Pressing a toy rabbit's tail starts it hopping. Design that tail. It slides along y (aft positive) on an axis at the toy's centre plane; all sizes are about that axis.

A switch inside the gear case has a 2.8 mm button with its tip at y = 51.4. It moves 1.3 mm forward and returns the tail with 1.5 N. The case's rear face is at y = 53.4, with a slot 3.0 mm wide and 3.9 high. The body shells leave a passage 3.2 wide and 6.7 high, ending at y = 66 in a collar 5.6 wide and 9.2 high. The body's surface around it reaches y = 65. A 3 mm pin crosses the passage at y = 58.2 and may be used to keep the tail in.

The switch must always be able to bottom, and a hard knock should end up on the case. The child pushes the tail in before closing the body. Quantity: 150,000 a year, in a bright colour.

The two openings, one in the case and one in the shells, make a good long guide, so the tail is a bud on a straight blade that runs in both. The blade is 3 × 6.4 mm in the shells and steps down to about 2.7 × 3.6 mm for the case's slot, where its tip meets the button at y = 51.4.

That step is the stop for knocks. It stands at y = 54.9, 1.5 mm from the case, so the switch bottoms first at 1.3 mm. At y = 55.2 the step would come too late: a harder blow goes through the button, and must crush the switch or bend its seat by 0.5 mm before the step lands on the case. At y = 54.9 and nominal sizes the switch can still bottom, and then has only 0.2 mm to give with its seat; whether they bear that is to be tried with knocks on the first mouldings. The tolerances of switch, case and tail come out of the same 0.2 mm, so it must also be checked there, with switches at the long end of their travel, that the button bottoms before the step lands.

The pin runs in a slot that allows 1.9 mm, 0.6 more than the switch needs. Its front end keeps the tail in. It is 3.7 mm high, so the pin never rubs on its sides and only the two guides bear.

The bud is 17.4 mm across and 16 long, hollow with a wall of about 1.6 mm. The shells' collar enters the hollow as the tail goes in. ABS, moulded in its colour, with one side core for the slot.

The model, in build123d:

```python
"""Tail. A hollow bud along z, on a blade whose slot takes the shells' pin.
z points aft from the bud's open end, which lies at y = 67 in the toy; here x is the width and y the height."""

from math import acos, atan2, cos, degrees, hypot, pi, radians, sin, tan
from build123d import *

ADD = Mode.ADD
CUT = Mode.SUBTRACT
SIDE = Plane.YZ  # side views are (y, z), and rise along +x, the way of the slot's side core


def polar(centre, radius, angle):
    return centre[0] + radius * cos(radians(angle)), centre[1] + radius * sin(radians(angle))


def bearing(start, end):
    return degrees(atan2(end[1] - start[1], end[0] - start[0]))


def span(start, end):
    return hypot(end[0] - start[0], end[1] - start[1])


DRAFT = 1
BOSS_DRAFT = 0.6
PEG = 3
TAIL_Z, TAIL_AT, TAIL_WALL, TAIL_TRAVEL = 31.5, 67, 1.6, 1.3
TAIL_ROWS = [(8.7, 0), (8.3, 4), (6.9, 9), (4.6, 13), (2.2, 15.4), (0, 16)]  # radius, and the way along it
TAIL_PIN, BLADE, BLADE_SHOULDER = (58.2, TAIL_Z), (3, 6.4), 54.9  # the shoulder lands on the case 0.2 after the switch bottoms
TAIL_SPARE = 0.6  # the slot is so much longer than the switch's travel
BLADE_TIP = 51.4
BLADE_NOSE = 3.6


def oblong(a0, a1, b0, b1, r):
    return [(a0 + r, b0 + r, r), (a1 - r, b0 + r, r), (a1 - r, b1 - r, r), (a0 + r, b1 - r, r)]


def strip(start, end, wide):
    return [(*start, wide / 2), (*end, wide / 2)]


def belt(circles, inset=0):
    """The face inside a belt that runs anticlockwise round circles (a, b, radius), and behind those of negative radius."""
    circles = [(a, b, r - inset) for a, b, r in circles]
    if len(circles) == 1:
        return Face(Wire.make_circle(circles[0][2], Plane(origin=(*circles[0][:2], 0))))
    pairs = list(zip(circles, circles[1:] + circles[:1]))
    normals = [bearing(p, q) - degrees(acos((p[2] - q[2]) / span(p, q))) for p, q in pairs]
    edges = []
    for (p, q), come, go in zip(pairs, normals[-1:] + normals[:-1], normals):
        sweep = (go - come) % 360 if p[2] > 0 else -((come - go) % 360)
        edges.append(Edge.make_three_point_arc(*(polar(p, p[2], come + sweep * k / 2) for k in range(3))))
        edges.append(Edge.make_line(polar(p, p[2], go), polar(q, q[2], go)))
    return Face(Wire(edges))


def polygon(points):
    return Face(Wire.make_polygon(points))


def pad(circles, start, end, draft=DRAFT, inset=0, on=SIDE, mode=ADD):
    """A belt outline from one height to another, narrowing by its draft on the way."""
    base = on.offset(start) * belt(circles, inset)
    if not draft:
        return extrude(base, end - start, dir=on.z_dir, mode=mode)
    return loft([base, on.offset(end) * belt(circles, inset + abs(end - start) * tan(radians(draft)))], ruled=True, mode=mode)


def turned(profile, place=Location(), mode=ADD):
    """A profile of (radius, height), or a face drawn so, revolved about the z of a place."""
    face = profile if isinstance(profile, Face) else polygon(profile)
    return revolve(place * (Plane.XZ * face), Axis(place.position, Plane(place).z_dir), mode=mode)


def tail_slot(start, end, mode=ADD):
    """Its front end keeps the tail in. Its rear end lets the switch go fully home, and its sides clear the pin, so that only the two guides bear."""
    pin, room = TAIL_PIN[0] - TAIL_AT, 0.7
    return pad(strip((0, pin + room / 2), (0, pin + TAIL_TRAVEL + TAIL_SPARE - room / 2), PEG + room), start, end, 0, mode=mode)


def tail_bud(wall=0, mode=ADD):
    long = TAIL_ROWS[-1][1]
    points = [Vector(r * (1 - wall / TAIL_ROWS[0][0]) - 0.12 * wall * sin(pi * z / long), z * (1 - wall / long)) for r, z in TAIL_ROWS]
    outline = Edge.make_spline(points, [Vector(-0.04, 1), Vector(-1, 0)], scale=False)
    return turned(Face(Wire([outline, Edge.make_line(points[-1], (0, 0)), Edge.make_line((0, 0), points[0])])), mode=mode)


blade, nose = oblong(-BLADE[0] / 2, BLADE[0] / 2, -BLADE[1] / 2, BLADE[1] / 2, 0.4), BLADE[0] / 2 - 0.14
with BuildPart() as room:
    tail_bud(TAIL_WALL)
    pad(blade, 0, TAIL_ROWS[-1][1], -BOSS_DRAFT, on=Plane.XY, mode=CUT)
with BuildPart() as tail:
    tail_bud()
    add(room.part, mode=CUT)
    pad(blade, 0, BLADE_SHOULDER - TAIL_AT, BOSS_DRAFT, on=Plane.XY)
    pad(oblong(-nose, nose, -BLADE_NOSE / 2, BLADE_NOSE / 2, 0.5), BLADE_SHOULDER - TAIL_AT, BLADE_TIP - TAIL_AT, BOSS_DRAFT, on=Plane.XY)
    tail_slot(-BLADE[0], BLADE[0], CUT)

result = tail.part
```
